Two disc turbines stir the culture in a 2 L fermenter. Each has six of these blades, set radially and upright round its disc.

- Disc: 34 mm across, 1.5 mm thick, of 316L. The hub in its middle is 21 mm across.
- Finished turbine: 45 mm across, with the blades reaching equally far above and below the disc.
- Power number about 5, as for a standard six-blade disc turbine.
- Speed: up to 1,000 rpm in a watery broth.
- If something jams the stirrer, the motor's full 0.2 N m can come on one blade's tip.
- The blade must find its own place on the disc, since 2,400 are fitted a year.
- It stands in salty culture and is steamed at 121 °C for 30 minutes each run.

A power number of 5 belongs to fixed proportions: blades a quarter of the turbine's diameter long and a fifth high. For 45 mm that gives 11 × 9 mm.

The blade is flat, so I laser-cut it from 1.5 mm 316L, tumble it and TIG weld it to the disc. A slot 1.6 mm wide in the middle of its inner edge slides over the disc, which sets the blade at half height. The slot ends 14 mm from the axis, at the floor of a notch in the disc's rim, and so sets the turbine's diameter without a gauge. The inner edge stays 1 mm short of the hub, so it can't stop there first.

The notch gives the blade its angle. On a plain rim, a slot that ended 17 mm from the axis would set height and diameter only, and nothing would space the six blades at 60°. So I ask the disc's designer for six notches in the rim, 60° apart, 1.6 mm wide and 3 mm deep, with flat floors, since round ones would hold the blade too far out. Blade and disc then slot into each other, and the turbine is 45 mm across.

In a jam the tip sees 200 / 22.5 = 8.9 N. At the rim of the disc, 5.5 mm further in, that bends the blade with 8.9 × 5.5 / (9 × 1.5² / 6) = 15 MPa, which is little for this steel.

The model, in FreeCAD:

```python
"""Turbine blade, drawn lying flat: x is the distance from the turbine's axis, y the height from the disc's middle."""

import FreeCAD as App
import Part
from FreeCAD import Vector

BLADE_T = 1.5
TURBINE_D = 45
DISC_D = 34
NOTCH_DEEP = 3  # six notches in the disc's rim space the blades
BLADE_L, BLADE_H = 11, 9


def block(w, h, z0, z1, at=(0, 0)):
    corner = Vector(at[0] - w / 2, at[1] - h / 2, z0)
    return Part.makeBox(w, h, z1 - z0, corner)


blade = block(BLADE_L, BLADE_H, 0, BLADE_T, ((TURBINE_D - BLADE_L) / 2, 0))
blade = blade.cut(block(DISC_D - 2 * NOTCH_DEEP + 0.04, BLADE_T + 0.1, 0, BLADE_T))  # as far as the notch's floor

result = blade
Part.show(result)
```
